Design the bar that holds a two-leaf spring on the tray of a shaker. Origin: tray floor, at the spring's centre.

- The spring is 0.18 mm strip. Its floor is 28.4 mm long and 8 mm wide, with end tongues 37 mm over all and 4.4 mm wide. Leaves rise from both long edges and lean out by 25°; 6 mm up, their inner faces are 7.7 mm from the middle line.
- The spring's floor must stay free to bend with the leaves, so grip it only along the middle line.
- A leaf must not be forced in by more than about 2 mm at that height.
- The tray, 3 mm thick, has M3 threads at ±24.5 mm. The screws are M3 × 6 with 6 mm washers, 1.3 mm thick together.
- Well plates stand 6.7 mm from the middle line.
- Each leaf pushes with up to 11 N, about 10 mm up.
- Wiped with 70% ethanol; 18,000 a year.

At 18,000 a year, a small bar with ribs and pockets on both faces is a moulding, here in PA6. Without its side ribs it measures 58 × 9 × 6.5 mm, and it draws straight up and down.

The underside decides how the spring works. A groove slopes upward from the middle line and gives the spring's floor room to bend. Only two ridges touch it, each 7 mm long and 0.8 mm wide, and they are set to pinch the strip by 0.12 mm. A cored pocket of 38.5 × 5 mm takes the spring's tongues, which keeps it in place and the walls even.

On each side, two ribs stand out to 5.7 mm from the middle line at 6 mm height. They catch a leaf after 2.0 mm of travel and stay 1 mm clear of the well plate.

The screws sit in 6.5 mm counterbores on 1.7 mm of plastic. With 1.3 mm of washers, a 6 mm screw fills the tray's 3 mm of thread exactly.

The model, in CadQuery:

```python
"""Clip bar."""

import math
import cadquery as cq

M3_CLEAR = 3.4


def tan(degrees):
    return math.tan(math.radians(degrees))


def pair(x, y):
    return [(-x, y), (x, y)]


CLIP_L = 40
CLIP_T = 0.18
CLIP_EAR = 5
CLIP_RELIEF = 0.8
CLIP_STRAP, CLIP_TONGUES = CLIP_L - 2 * (CLIP_EAR + CLIP_RELIEF), (37, 4.4)  # the floor's length; its two tongues lie in the bar's pocket
BAR = (58, 9, 6.5)
BAR_R = 2
BAR_SCREW_X = 24.5
BAR_SEAT = 1.7
BAR_BORE = 6.5
BAR_RIB, BAR_RIDGE, CLIP_PINCH, SHUT_DRAFT = (7, 1.6), 0.8, 0.12, 3.5  # only two ridges clamp the floor, so that it bends with the leaves
STOPS, STOP_W, STOP_OUT, STOP_Z = pair(7, 0), 2.5, 5.7, 6  # ribs on the bar catch a leaf just past the loading travel


def rounded(length, width, radius):
    return cq.Sketch().rect(length, width).vertices().fillet(radius)


def bar_pocket():
    """Cored from below, but for a rib over each end of the clip's floor"""
    ribs = (
        cq.Workplane("XY")
        .pushPoints(pair((CLIP_STRAP - BAR_RIB[0]) / 2, 0))
        .placeSketch(rounded(*BAR_RIB, 0.5))
        .extrude(BAR[2], taper=-1)
    )
    return (
        cq.Workplane("XY")
        .placeSketch(rounded(2 * BAR_SCREW_X - BAR_BORE - 4, CLIP_TONGUES[1] + 0.6, 1))
        .extrude(BAR[2] - 2, taper=1)
        .cut(ribs)
    )


def bar_groove():
    """The room in which the clip's floor bends"""
    section = (
        cq.Workplane("YZ")
        .polyline([
            (-BAR[1], 0),
            (BAR[1], 0),
            (BAR[1], 4),
            (BAR_RIDGE / 2, CLIP_T - CLIP_PINCH),
            (-BAR_RIDGE / 2, CLIP_T - CLIP_PINCH),
            (-BAR[1], 4),
        ])
        .close()
        .extrude(BAR[0], both=True)
    )
    return (
        cq.Workplane("XY")
        .rect(CLIP_STRAP + 0.8, 2 * BAR[1])
        .extrude(BAR[2], taper=SHUT_DRAFT)
        .intersect(section)
    )


bar = (
    cq.Workplane("XY")
    .placeSketch(rounded(BAR[0], BAR[1], BAR_R))
    .extrude(BAR[2], taper=1)
    .faces(">Z")
    .edges()
    .chamfer(0.4)
)
for x, y in STOPS:
    stop = (
        cq.Workplane("XY", origin=(x, y, 0))
        .rect(STOP_W, BAR[1])
        .workplane(offset=STOP_Z)
        .rect(STOP_W - 2 * STOP_Z * tan(SHUT_DRAFT), 2 * STOP_OUT)
        .workplane(offset=BAR[2] - STOP_Z)
        .rect(STOP_W - 2 * BAR[2] * tan(SHUT_DRAFT), 2 * (STOP_OUT - 0.2))
        .loft(ruled=True)
    )
    bar = bar.union(stop)

bar = (
    bar.cut(bar_groove())
    .cut(bar_pocket())
    .copyWorkplane(cq.Workplane("XY", origin=(0, 0, BAR[2])))
    .pushPoints(pair(BAR_SCREW_X, 0))
    .cboreHole(M3_CLEAR, BAR_BORE, BAR[2] - BAR_SEAT)
)

result = bar
```
